The table of an indexing actuator is driven 10:1 by a right-handed helical pinion: 11 teeth, normal module 1, pressure angle 20 degrees, helix 17.7 degrees, profile shift +0.4, at 63.5 mm centres. Needed is the wheel that it drives, 800 a year. Taking the wheel's seat on the table ring as z = 0, it is centred by a 91.98 mm spigot 3.5 mm high with a 0.5 mm corner fillet. On a 101 mm circle the ring offers six M3 threads, evenly spaced from 15 degrees off the x axis, and two holes for 4 mm pins, at 45 and 225 degrees. The wheel turns in a grease-filled cavity of 118 mm diameter that ends at z = 9; from there a fixed hub of 91 mm diameter reaches down inside the wheel to z = 4.5. Torque is 20 N m in use and 38 N m at the motor's peak, in both directions; backlash at the table should be 1 arcmin.

Ten times eleven gives 110 teeth, left-handed. A shift of -0.4 answers the pinion's +0.4 and keeps the centres at 63.5 mm. The tips come to 116.7 mm, 0.67 mm clear of the cavity all round.

Small teeth under reversing load need a hard skin on a tough core, so the wheel is 16MnCr5: turned from tube, hobbed and carburised. Bore, seat and flanks are ground afterwards, the flanks true to the bore. Taking 0.008 mm off the teeth gives half of the backlash.

The face is 8 mm wide. Screw heads are sunk 3.5 mm so that they stay below it. Two pins take the torque without slip: at 38 N m they share 38 / 0.0505 = 750 N, about 30 MPa in shear. A 0.5 mm bevel at the bore clears the spigot's fillet.

The model, in CadQuery:

```python
"""Ring gear."""

from math import acos, cos, degrees, hypot, pi, radians, sin, tan
import cadquery as cq

EDGE = 0.3  # broken edges
LEAD_IN = 0.5  # mouths of seats, ends of spigots
CLEARANCE = {3: 3.4, 4: 4.5, 5: 5.5}
COUNTERBORE = {3: 6, 4: 7.4, 5: 9.2}
CENTRES = 63.5
MODULE, PRESSURE_ANGLE = 1, 20
PINION_TEETH, GEAR_TEETH = 11, 110
RATIO = GEAR_TEETH / PINION_TEETH
HELIX = degrees(acos(MODULE * (PINION_TEETH + GEAR_TEETH) / 2 / CENTRES))  # pinion right-handed, gear left-handed
SHIFT = 0.4  # plus on the pinion, minus on the gear
BACKLASH = 0.008  # off each wheel's teeth: 1 arcmin at the table, which just closes at -10 C
GEAR_PITCH_D = 2 * CENTRES * RATIO / (RATIO + 1)
GEAR_TIP_D = GEAR_PITCH_D + 2 * MODULE * (1 - SHIFT)
GEAR_BORE = 92
GEAR_CIRCLE = 101
GEAR_SCREWS = 6
GEAR_M = 3
GEAR_START = 15
PIN_D = 4
GEAR_PIN_ANGLE = 45
PIN_TIGHT = PIN_D - 0.01  # for m6 pins, ground through gear and ring as they are screwed together
GEAR_W = 8
GEAR_HEAD_DEPTH = 3.5


def polar(radius, angle):
    return radius * cos(radians(angle)), radius * sin(radians(angle))


def on_circle(diameter, count, start=0):
    return [polar(diameter / 2, start + k * 360 / count) for k in range(count)]


def helical_teeth(teeth, shift, tip_d, width, hand):
    """A wheel with involute teeth from z = 0 up; one tooth starts on +X."""
    helix, normal = radians(HELIX), radians(PRESSURE_ANGLE)
    pitch_r = MODULE * teeth / cos(helix) / 2
    base_r = pitch_r / hypot(1, tan(normal) / cos(helix))
    tip_r, root_r = tip_d / 2, pitch_r - MODULE * (1.25 - shift)
    thickness = (MODULE * (pi / 2 + 2 * shift * tan(normal)) - BACKLASH) / cos(helix)

    def involute(r):
        return tan(acos(base_r / r)) - acos(base_r / r)

    def half_tooth(r):
        return degrees(thickness / 2 / pitch_r + involute(pitch_r) - involute(r))

    foot_r = max(base_r, root_r + 0.25 * MODULE)
    radii = [foot_r + (tip_r - foot_r) * (k / 5) ** 1.5 for k in range(6)]
    step = 360 / teeth
    tooth = (
        cq.Workplane("XY")
        .spline([polar(r, -half_tooth(r)) for r in radii])
        .threePointArc((tip_r, 0), polar(tip_r, half_tooth(tip_r)))
        .spline([polar(r, half_tooth(r)) for r in reversed(radii)])
        .threePointArc(polar(root_r, step / 2), polar(foot_r, step - half_tooth(foot_r)))
        .wire()
        .edges()
        .vals()
    )
    outline = cq.Wire.assembleEdges(
        [edge.rotate(cq.Vector(0, 0, 0), cq.Vector(0, 0, 1), k * step) for k in range(teeth) for edge in tooth]
    )
    return (
        cq.Workplane(obj=outline)
        .toPending()
        .twistExtrude(width, hand * degrees(width * tan(helix) / pitch_r))
    )


GEAR_HOLES = on_circle(GEAR_CIRCLE, GEAR_SCREWS, GEAR_START)
GEAR_PINS = on_circle(GEAR_CIRCLE, 2, GEAR_PIN_ANGLE)

bottom = cq.Workplane(cq.Plane((0, 0, 0), (1, 0, 0), (0, 0, -1)))
top = cq.Workplane("XY", origin=(0, 0, GEAR_W))

gear = (
    helical_teeth(GEAR_TEETH, -SHIFT, GEAR_TIP_D, GEAR_W, -1)
    .copyWorkplane(bottom)
    .pushPoints([(0, 0)])
    .cskHole(GEAR_BORE, GEAR_BORE + 2 * LEAD_IN, 90)
    .copyWorkplane(top)
    .pushPoints(GEAR_HOLES)
    .cboreHole(CLEARANCE[GEAR_M], COUNTERBORE[GEAR_M], GEAR_HEAD_DEPTH)
    .copyWorkplane(top)
    .pushPoints(GEAR_PINS)
    .cskHole(PIN_TIGHT, PIN_TIGHT + 2 * EDGE, 90)
)

result = gear
```
